- Job: a raised ornament on the front of a toy robot's pelvis. It must never come off in a child's hand.
- It sits on a flat, upright land of the white ABS pelvis. Datum: the middle of the land's lower edge.
- The land is 23.6 mm high, 11 wide at the bottom and 29.4 at the top. In the middle of its top edge the pelvis's curved shell comes through: over the last 0.7 of height and some 11 of width it stands up to 0.15 proud.
- Two holes of 2.5 mm go through it on the centre line, 8.1 and 14.3 above the datum. The wall is 1.5 thick, with at least 3 free behind it.
- The upper body turns above the land and passes 5 over its top edge.
- Handled, dropped and picked at with fingernails. It carries no working load.
- 100,000 a year.

The plate has to look raised and stay on, so the joint comes first. Moulded ABS lets solvent cement weld it to the ABS pelvis, and a flat back gives the cement the whole outline. For that, the plate's top edge stops 1 below the land's. Level with the land's, it would rest on the shell where that stands proud, and be held up to 0.15 off the land, a gap that solvent cement fills badly and a fingernail can find. The shell stands proud over the last 0.7 only, so the plate clears it by 0.3 and its whole back lies on the flat.

Two 2.4 mm pegs fit the 2.5 mm holes. One would locate the plate; the second stops it from turning while the cement sets. They are 2.2 long, so they pass through the 1.5 wall, and their ends taper over the last 0.3 to find the holes.

The outline follows the land's sides but stops 1 below its top edge and 1.5 above its lower edge. From there the flanks slope in to a narrow face 3.8 in front of the land. The slopes give the faceted look, leave little edge for a fingernail, and let the part leave a plain two-part mould that splits at its back. A shallow wedge, 0.4 deep, decorates the face.

The part in build123d (millimetres):

```python
"""Pelvis plate. z is up and the plate faces -y; the brief's datum lies at (0, -18.2, 78.7)."""

import math
from build123d import *

PEG_D = 2.4
PELVIS_PLATE, PLATE_FACE, PLATE_Y = [(0, 80.2), (5.5, 80.2), (14.28, 101.3), (0, 101.3)], [(0, 81.4), (3, 81.4), (3.4, 97), (0, 97)], (18.2, 22)  # the top edge stays 0.3 below the proud shell
PLATE_PEGS = [(0, 93), (0, 86.8)]


def spot(axis, u, w, h):
    return Vector({"x": (h, u, w), "y": (u, h, w), "z": (u, w, h)}[axis])


def both(half):
    """A symmetric outline from its half, which starts and ends on the centre line."""
    pointed = [abs(a[1] - b[1]) > 1e-6 for a, b in ((half[0], half[1]), (half[-1], half[-2]))]
    return half[:1] * pointed[0] + half[1:-1] + half[-1:] * pointed[1] + flipped(half[-2:0:-1])


def flipped(outline, hand=-1):
    return [(hand * u, w) for u, w in outline]


def inset(outline, by):
    """The outline with each side moved in."""
    corners = [Vector(*p) for p in outline]
    turn = math.copysign(1, sum(a.cross(b).Z for a, b in zip(corners, corners[1:] + corners[:1])))
    normals = [Vector(0, 0, turn).cross(b - a).normalized() for a, b in zip(corners, corners[1:] + corners[:1])]
    moved = [p + (m + n) * (by / (1 + m.dot(n))) for p, m, n in zip(corners, normals[-1:] + normals, normals)]
    return [(p.X, p.Y) for p in moved]


def facets(axis, *levels):
    """A faceted block through (outline, height) levels."""
    return Solid.make_loft([Wire.make_polygon([spot(axis, u, w, h) for u, w in outline]) for outline, h in levels], ruled=True)


def prism(axis, outline, root, tip, draft=0.0):
    """An extrusion that has the outline at its tip and widens by the draft toward its root."""
    if draft:
        return facets(axis, (inset(outline, -abs(tip - root) * math.tan(math.radians(draft))), root), (outline, tip))
    return Solid.extrude(Face(Wire.make_polygon([spot(axis, u, w, root) for u, w in outline])), spot(axis, 0, 0, tip - root))


def turned(axis, at, profile, draft=0.0):
    """A body of revolution from (height, radius) points. With draft its shoulders are slightly conical, for a parting along the axis."""
    points = [(profile[0][0], 0)] * bool(profile[0][1]) + list(profile) + [(profile[-1][0], 0)] * bool(profile[-1][1])
    slope = math.copysign(math.tan(math.radians(draft)), profile[-1][0] - profile[0][0])
    points = [(h + slope * (max(r - a[1], 0) * (a[0] == h) - max(r - b[1], 0) * (b[0] == h)), r) for a, (h, r), b in zip(points[:1] + points, points, points[1:] + points[-1:])]
    section = Face(Wire.make_polygon([spot(axis, at[0], at[1] + r, h) for h, r in points]))
    return Solid.revolve(section, 360, Axis(spot(axis, *at, 0), spot(axis, 0, 0, 1)))


back, face = PLATE_Y
outline = both(PELVIS_PLATE)
with BuildPart() as plate:
    add(facets("y", (outline, -back), (inset(outline, 0.1), -back - 0.8), (both(PLATE_FACE), -face)))
    add(prism("y", both([(0, 81.9), (2.2, 81.9), (1.4, 89.5), (0, 89.5)]), 0.4 - face, -25), mode=Mode.SUBTRACT)
    add([turned("y", at, [(-back - 0.5, PEG_D / 2), (1.9 - back, PEG_D / 2), (2.2 - back, PEG_D / 2 - 0.3)]) for at in PLATE_PEGS])

result = plate.part
```
